Behind the flat palm of a robot's hand, a hinged jaw closes to hold a carton's flap or edge against the palm's bare metal back. The jaw's face is hard plastic and needs something that grips.

- Measured from the hinge towards the tip, the jaw's flat face runs from 26 to 110 mm. It is about 87 mm wide at 48 and tapers to a point 14 mm wide.
- When the jaw is shut, 2 mm remains between this face and the palm.
- The hinge gives 10 N m. It opens by 55°, at 60° a second.
- Cardboard dust and rubbing board are normal.

100 are wanted each year.

The 2 mm gap sets the thickness: a 2 mm pad just meets the palm when the jaw is shut, so even thin board is pinched. At the pad's front end the hinge gives 10 / 0.106 = 94 N, and more nearer the hinge.

NBR grips board and wears well, and a flat piece can be cut from sheet with a knife die and glued on.

The pad runs from 30 to 106 mm from the hinge, which leaves 4 mm of jaw at both ends. It is 84 wide at the heel and tapers with the jaw, about 4 mm inside its edge at the widest part. That margin keeps the glued edge away from cartons that brush past. The corners are rounded, as a sharp corner is where a glued pad starts to lift.

The model, in build123d:

```python
"""Jaw pad, drawn shut. The origin is the hand's pivot at the wrist; the jaw's hinge is at z = -122, its tip points to -z, and the palm's back is at y = 30."""

import math
from functools import cache
from build123d import *

PALM_Y = 30
PAD_T = 2
HAND_HALF = 50
HAND_TIP = -232
JAW_Z = -122
UP = (0, 0, 1)
BACK = (1, 0, 0)
RIGHT = (0, 1, 0)


def rounded(corners):
    """A sketch through corners (u, v) or (u, v, radius)."""
    with BuildSketch() as sketch:
        with BuildLine():
            ends = []
            for before, corner, after in zip([corners[-1], *corners], corners, [*corners[1:], corners[0]]):
                at = Vector(corner[:2])
                if len(corner) == 2 or corner[2] <= 0:
                    ends.append((at, at))
                    continue
                back, on = (Vector(before[:2]) - at).normalized(), (Vector(after[:2]) - at).normalized()
                half = math.radians(back.get_angle(on)) / 2
                start, end = (at + way * (corner[2] / math.tan(half)) for way in (back, on))
                ThreePointArc(start, at + (back + on).normalized() * (corner[2] / math.sin(half) - corner[2]), end)
                ends.append((start, end))
            for (_, start), (end, _) in zip(ends, [*ends[1:], ends[0]]):
                if (end - start).length > 1e-6:
                    Line(start, end)
        make_face()
    return sketch.sketch


def both_sides(half):
    """The outline of which half lies at positive u."""
    return [*half, *((-u, *rest) for u, *rest in reversed(half))]


def across(axis, at):
    """The sketch plane across an axis: (y, z) across x, (x, z) across y, (x, y) across z."""
    return {"x": Plane.YZ.offset(at), "y": Plane.XZ.offset(-at), "z": Plane.XY.offset(at)}[axis]


def slab(axis, corners, start, end, mode=Mode.ADD):
    """Extrudes an outline along an axis."""
    extrude(across(axis, start) * rounded(corners), end - start, dir={"x": BACK, "y": RIGHT, "z": UP}[axis], mode=mode)


JAW_HEEL = JAW_Z - 26
PAD_OUTLINE = both_sides([(HAND_HALF - 8, JAW_HEEL - 4, 4), (HAND_HALF - 9, -170, 30), (5, HAND_TIP + 4, 4)])


@cache
def make_jaw_pad():
    with BuildPart() as pad:
        slab("y", PAD_OUTLINE, PALM_Y - PAD_T, PALM_Y)
    return pad.part


result = make_jaw_pad()
```
